- Bearing housing at each end of the tilt axis of a hand gimbal. Left and right should be interchangeable.
- Datum: tilt axis, distances outwards from the hand's centre.
- Turning pin from inside: Ø30 face at 69, Ø8 neck to 75, Ø6 pin to 83.1. The face has an arc groove, radius 12.4, 3.2 wide and 3 deep, to limit the tilt to 60° either way. In mid-tilt the groove's middle is at the top, square to the support tube.
- Bearing 6 × 13 × 5, from 75 to 80. A 6 × 8 × 1.5 spacer ring lies against its inner ring, and a retaining ring is sprung onto the pin at 81.5 from outside, with pliers.
- Angle sensor, on one side only: Ø20 × 5 with a lug to radius 11.2, from 70 to 75. Its three 0.7 mm wires go into the support tube.
- Support tube: Ø12, square to the axis, centred at 89.
- Load: 80 N along the axis.
- 40 a year.

Everything but the tube lies on one axis, so this is a turned piece of 6061, Ø30 and 28.5 mm long, black anodised. It starts at 69.5, half a millimetre off the turning face.

From inside, the bore steps down: Ø19.97 holds the sensor, Ø12.99 the bearing, and a 1 mm lip of Ø11.6 backs the outer ring. Beyond the lip the bore opens to Ø14, wide enough for the spread retaining ring and its pliers. The ring must go on before the tube is bonded: the tube's end stands in this bore, 4 mm from the axis, and the spread ring needs about 6 mm. A plug can close it afterwards.

The tube enters a Ø12.2 cross socket, with play for adhesive, and is pinned from the outer end. A Ø2.4 hole takes the sensor's wires to it.

Two stop-pin holes lie opposite each other on the 12.4 mm radius. Only one is used, but with both the same piece fits left or right. A notch keys the sensor's lug.

The part in FreeCAD (millimetres):

```python
"""Tilt housing."""

import FreeCAD as App
import Part
from FreeCAD import Vector

GLUE = 0.2  # play on the diameter of a bonded spigot or socket
B686 = (6, 13, 5)
PRESS = 0.01  # a pressed outer ring's seat is so much tight
TIGHT = 0.02  # a pin is pressed into a hole reamed so much under its size
STOP_R = 12.4
STOP_PIN = 3
STOP_SEAT = 7
SENSOR, SENSOR_LEAD = (8, 20, 5), 8.5
SENSOR_SEAT = SENSOR[1] - 0.03
SENSOR_LUG = 11.2
SENSOR_NOTCH = 3.2
FORK_TUBE = 12
FORK_Y = 89
TILT_D, TILT_Z, TILT_END, TILT_SEAT, TILT_SOCKET = 30, 69.5, 98, 75, 4
TILT_BORE = 14
TILT_LIP = (11.6, 1)
TUBE_PIN, TUBE_PIN_AT = (2, 4), 10  # a pin clocks each bonded tube end

UP = Vector(0, 0, 1)
DOWN = Vector(0, 0, -1)
OUT = Vector(1, 0, 0)

TILT_PIN_HOLES = [Part.makeCylinder((STOP_PIN - TIGHT) / 2, STOP_SEAT + 0.5, Vector(0, y, TILT_Z), UP) for y in (STOP_R, -STOP_R)]  # one housing serves both sides; the pin goes in the upper hole
TILT_LEAD_HOLE = Part.makeCylinder(2.4 / 2, FORK_Y - TILT_SEAT, Vector(-SENSOR_LEAD - 0.3, 0, FORK_Y), DOWN)
TILT_SOCKETS = [
    Part.makeCylinder((FORK_TUBE + GLUE) / 2, TILT_D / 2 - TILT_SOCKET + 1, Vector(TILT_SOCKET, 0, FORK_Y), OUT),
    Part.makeCylinder(9 / 2, TILT_SOCKET + SENSOR_LEAD + 1.5, Vector(-SENSOR_LEAD - 1.5, 0, FORK_Y), OUT),
]
TILT_TUBE_PIN = Part.makeCylinder(TUBE_PIN[0] / 2, TILT_END - FORK_Y - FORK_TUBE / 2 + 0.5, Vector(TUBE_PIN_AT, 0, TILT_END), DOWN)


def turned(*corners):
    """A solid turned about z, from the corners (diameter, z) of half its section."""
    points = [Vector(d / 2, 0, z) for d, z in corners]
    face = Part.Face(Part.makePolygon(points + points[:1]))
    return face.revolve(Vector(0, 0, 0), UP, 360)


def sensor_notch(z0, z1):
    length = SENSOR_LUG + SENSOR_NOTCH / 2
    box = Part.makeBox(length, SENSOR_NOTCH, z1 - z0, Vector(0, -SENSOR_NOTCH / 2, z0))
    corners = [e for e in box.Edges
               if e.CenterOfMass.x > length - 0.01 and abs(e.CenterOfMass.y) > SENSOR_NOTCH / 2 - 0.01]
    return box.makeFillet(SENSOR_NOTCH / 2 - 0.05, corners)


seat, shoulder, (lip, lip_t) = B686[1] - PRESS, TILT_SEAT + B686[2], TILT_LIP
c = 0.3  # chamfer

part = turned(
    (SENSOR_SEAT, TILT_Z + c), (SENSOR_SEAT + 2 * c, TILT_Z),
    (TILT_D - 2 * c, TILT_Z), (TILT_D, TILT_Z + c),
    (TILT_D, TILT_END),
    (TILT_BORE + 2 * c, TILT_END), (TILT_BORE, TILT_END - c),
    (TILT_BORE, shoulder + lip_t), (lip, shoulder + lip_t), (lip, shoulder),
    (seat, shoulder), (seat, TILT_SEAT + c), (seat + 2 * c, TILT_SEAT),
    (SENSOR_SEAT, TILT_SEAT),
)
rim = [e for e in part.Edges
       if e.CenterOfMass.z > TILT_END - 0.01 and e.Length > 3 * TILT_D]
part = part.makeFillet(2, rim)

part = part.cut(sensor_notch(TILT_Z, TILT_SEAT)).removeSplitter()
for hole in [*TILT_SOCKETS, *TILT_PIN_HOLES, TILT_LEAD_HOLE, TILT_TUBE_PIN]:
    part = part.cut(hole)

result = part.removeSplitter()
Part.show(result)
```
